Along one side of a robot, a deck for its cable track hangs inwards from a vertical flange, and posts must carry that flange from the machine bed. Widths count inwards from the flange's inner face, heights from the bed. The flange has pairs of M4 threads, 119 and 131 mm high; the deck's ribs begin at 141 mm. Deck, track and cables weigh about 5 kg on five supports, with their centre 64 mm in. In the worst case a person leans on the deck's inner edge, 127 mm in, with 100 N close to one post. From 64 mm inwards a box on the moving carriage passes by. M6 screws can be set anywhere in the bed. It is a dry hall. Two posts go into each robot, so 400 are made a year.

The weight hangs inwards, so the post has to resist tipping more than pressing. Its web stands across the rail, where it is stiff: a 100 N push makes 12.7 N·m, and the 21 mm column in 3 mm sheet sees 12,700/(3.04 × 21²/6) = 57 MPa, even without the help of its flange. DC01 carries that easily.

One laser-cut blank with two bends makes it. A 24 mm flange takes the two M4 screws, and a 30 mm foot takes the bed screws. The foot begins 14 mm in, so the two bends do not run into each other at the corner.

The foot reaches to 61 mm, 3 mm short of the passing box. The post would tip over that toe, so one M6 hole sits near it at 52 mm and one at the heel, 21 mm in. The heel screw has 40 mm of lever and holds the push with about 165 N; the toe screw alone would need over 700. The top ends at 138 mm, clear of the ribs. Zinc plating suits the dry hall.

The part in CadQuery (millimetres):

```python
"""Rail post."""

import cadquery as cq

RIGHT = (1, 0, 0)
DOWN = (0, 0, -1)
LEFT = (-1, 0, 0)
FRONT = (0, -1, 0)
SHEET_T, BEND_R = 3.04, 3
LEG_H = 138
LEG_SCREW_Z = (119, 131)
POST_COLUMN, POST_TOE, POST_TOE_H, POST_ARM, POST_ARM_Z, POST_ARM_H, POST_FLANGE = 21, 61, 20, 52, 46, 16, 24
POST_FOOT = (14, 61, 30)
STAY_BOLTS_X = [52]
POST_BOLTS_X = [*STAY_BOLTS_X, 21]  # the heel bolt keeps the rail from tipping
CLEARANCE = {3: 3.4, 4: 4.5, 5: 5.5, 6: 6.6, 8: 9}

POST_SCREW_Y = -POST_FLANGE / 2 - 4
BED_HOLE_D = CLEARANCE[6]
BEND_ZONE = BEND_R + SHEET_T
POST_FLANGE_Z = BEND_ZONE + 3


def bent_strip(plane, a, b):
    """Section of a right-angle bend whose outer corner is the origin, with legs a along x and b along y."""
    return (
        cq.Workplane(plane)
        .moveTo(a, 0)
        .lineTo(BEND_ZONE, 0)
        .tangentArcPoint((0, BEND_ZONE), relative=False)
        .lineTo(0, b)
        .lineTo(SHEET_T, b)
        .lineTo(SHEET_T, BEND_ZONE)
        .tangentArcPoint((BEND_ZONE, SHEET_T), relative=False)
        .lineTo(a, SHEET_T)
        .close()
    )


def post_web():
    """The flat web, between the two bends."""
    arm_top = POST_ARM_Z + POST_ARM_H
    inner_corners = cq.selectors.BoxSelector(
        (POST_COLUMN - 1, -SHEET_T, POST_TOE_H - 1), (POST_COLUMN + 1, 0, arm_top + 1)
    )
    outer_corners = cq.selectors.BoxSelector(
        (POST_ARM - 1, -SHEET_T, POST_TOE_H - 1), (POST_TOE + 1, 0, arm_top + 1)
    )
    return (
        cq.Workplane("XZ")
        .polyline([
            (BEND_ZONE, BEND_ZONE),
            (POST_TOE, BEND_ZONE),
            (POST_TOE, POST_TOE_H),
            (POST_COLUMN, POST_TOE_H),
            (POST_COLUMN, POST_ARM_Z),
            (POST_ARM, POST_ARM_Z),
            (POST_ARM, arm_top),
            (POST_COLUMN, arm_top),
            (POST_COLUMN, LEG_H),
            (BEND_ZONE, LEG_H),
        ])
        .close()
        .extrude(SHEET_T)
        .edges("|Y").edges(inner_corners).fillet(4)
        .edges("|Y").edges(outer_corners).fillet(6)
        .edges("|Y").edges(">Z").edges(">X").fillet(3)
    )


def post_holes(foot, bolts):
    return [(x, -foot[2] / 2 - 4.5) for x in bolts]


foot = POST_FOOT
bolts = POST_BOLTS_X

flange_plane = cq.Plane(origin=(0, 0, POST_FLANGE_Z), xDir=RIGHT, normal=DOWN)
flange = bent_strip(flange_plane, BEND_ZONE + 1, POST_FLANGE).extrude(-(LEG_H - POST_FLANGE_Z))

foot_plane = cq.Plane(origin=(foot[0], 0, 0), xDir=FRONT, normal=LEFT)
foot_strip = bent_strip(foot_plane, foot[2], BEND_ZONE + 1).extrude(-(foot[1] - foot[0]))

bed_holes = (
    cq.Workplane("XY")
    .pushPoints(post_holes(foot, bolts))
    .circle(BED_HOLE_D / 2)
    .extrude(SHEET_T)
)
rail_screws = (
    cq.Workplane("YZ")
    .pushPoints([(POST_SCREW_Y, z) for z in LEG_SCREW_Z])
    .circle(CLEARANCE[4] / 2)
    .extrude(SHEET_T)
)

result = post_web().union(flange).union(foot_strip).cut(bed_holes).cut(rail_screws)
```
